- Two of these carry a gas bottle across the engine bay of a space probe; 8 are needed a year.
- The bottle is a cylinder 104 mm in diameter, about 2.7 kg full. Take its axis as x, with y = z = 0 on it.
- The bay's ribbed web lies below. Its mounting face is at z = −58, with two 14 mm pads at y = ±30. An M5 screw comes up through each and reaches 8.5 mm past the face.
- A clamp closes over the bottle from above. Its ears end at y = ±62, with their underside at z = +0.5. M4 screws at y = ±57 come down through them to z = −10.5.
- The clamp must grip the bottle before it touches this part.
- Worst load: 6 g at launch along y. Allow 100 N per saddle, acting at the bottle's axis.

The load acts 58 mm above the web: 100 N × 58 mm over screws 60 mm apart is about 97 N a screw, which is small. So fit and thread depth set the shape, not strength. I mill it from 6061-T6, from both sides.

The seat is a half bore of 104 mm. Its upper faces stop at z = −0.5, which leaves 1 mm to the clamp's ears, so the screws pull on the bottle and not on metal.

Under the bottle the floor is only 6 mm thick. At y = ±30 the bore has risen and leaves 15.5 mm, enough for M5 threads 10 mm deep. The foot is 74 mm wide, to the outer edges of the pads, and the sides slope out to 62 mm for the M4 threads. There the wall beside the bottle is 10 mm thick, 3 mm on each side of a thread. The saddle is 16 mm wide along the bottle.

The part in FreeCAD (millimetres):

```python
"""Bottle saddle."""

import FreeCAD as App
import Part
from FreeCAD import Vector

PITCH = {2: 0.4, 3: 0.5, 4: 0.7, 5: 0.8, 6: 1, 8: 1.25, 10: 1.5}
WEB_BOSS = (20, 14)
PRESSURANT = (104, 277)
SADDLE_W = 16
SADDLE_FLOOR = 6
SADDLE_SCREW = 30
STRAP = (4, 24, 62, 1)
STRAP_SCREW = 57


def both(v):
    return -v, v


def drill(shape, d, start, end):
    """A hole at any slant, from one point to another."""
    way = end - start
    return shape.cut(Part.makeCylinder(d / 2, way.Length, start, way))


def tapped(shape, d, at, span):
    """Tapped holes along z; each is drilled two and a half pitches past its thread."""
    low, high = span
    past = 2.5 * PITCH[d] if high > low else -2.5 * PITCH[d]
    for x, y in at:
        start = Vector(x, y, low)
        shape = drill(shape, d, start, Vector(x, y, high))
        shape = drill(shape, d - PITCH[d], start, Vector(x, y, high + past))
    return shape


STRAP_HOLES = [(0, y) for y in both(STRAP_SCREW)]


def make_bottle_saddle():
    """The bottle's axis is x, and the saddle's foot is toward -z."""
    r, (_, _, reach, gap) = PRESSURANT[0] / 2, STRAP
    low, foot = -r - SADDLE_FLOOR, SADDLE_SCREW + WEB_BOSS[1] / 2
    points = [(-foot, low), (foot, low), (reach, -24), (reach, -gap / 2), (-reach, -gap / 2), (-reach, -24)]
    outline = Part.makePolygon([Vector(-SADDLE_W / 2, y, z) for y, z in [*points, points[0]]])
    part = Part.Face(outline).extrude(Vector(SADDLE_W, 0, 0))
    part = part.cut(Part.makeCylinder(r, 2 * SADDLE_W, Vector(-SADDLE_W, 0, 0), Vector(1, 0, 0)))
    part = tapped(part, 4, STRAP_HOLES, (-gap / 2, -gap / 2 - 11.5))
    part = tapped(part, 5, [(0, y) for y in both(SADDLE_SCREW)], (low, low + 10))
    return part.removeSplitter()


result = make_bottle_saddle()
Part.show(result)
```
